An outer-rotor motor needs a ring that carries its magnets and closes their magnetic circuit; make 1,500 a year. From the ring's rear end, z = 0, an aluminium disc reaches in with a spigot of 84.75 mm diameter, 3 mm high, and offers a flat rim 87 mm across to stand on. Forty-two magnets, 4.9 mm wide and of alternating polarity, are bonded inside, with their backs on an 84.75 mm circle, from z 1.8 to 12.8; their rear ends sit in notches, 5 mm wide and 1.2 mm deep, in the spigot's end. A stationary wall of 88 mm bore surrounds the ring. It turns at up to 2,220 rpm in dry indoor air and passes on 3.24 Nm at peak. Rotor inertia should stay low.

The flux between neighbouring magnets has to return through this ring, so it must be magnetic steel. S235 does that cheaply. I turn it from seamless tube in one chucking, so bore and seat end are true to each other, and blacken it against rust.

The bore is 84.8 mm, which leaves 0.05 mm on diameter for adhesive on spigot and magnets. The outside is 87 mm, 0.5 mm from the stationary wall. That leaves 1.1 mm of steel. Half a magnet's width, 2.45 mm, feeds each side of it, so the steel will run close to saturation and the motor's torque constant must be measured. I accept that, since more steel would cost running clearance and add inertia at the largest radius.

The length of 12.8 mm ends flush with the magnets. The seat end is chamfered 0.3 mm inside and out, so it slides onto the spigot.

The model, in build123d:

```python
"""Rotor yoke."""

from build123d import *

BREAK = 0.3  # edge breaks and lead-ins
ROTOR_D, YOKE_BORE, YOKE_H = 87, 84.8, 12.8


def half_section(*corners):
    """The sketch of a turned piece, from its corners: (diameter, z) or (diameter, z, chamfer)."""
    with BuildSketch(Plane.XZ) as section:
        Polygon(*[(d / 2, z) for d, z, *_ in corners], align=None)
        for d, z, size in (corner for corner in corners if len(corner) == 3):
            chamfer(section.vertices().sort_by_distance((d / 2, z, 0))[0], size)
    return section.sketch


with BuildPart() as yoke:
    revolve(half_section((YOKE_BORE, 0, BREAK), (ROTOR_D, 0, BREAK), (ROTOR_D, YOKE_H, BREAK), (YOKE_BORE, YOKE_H)), Axis.Z)

result = yoke.part
```
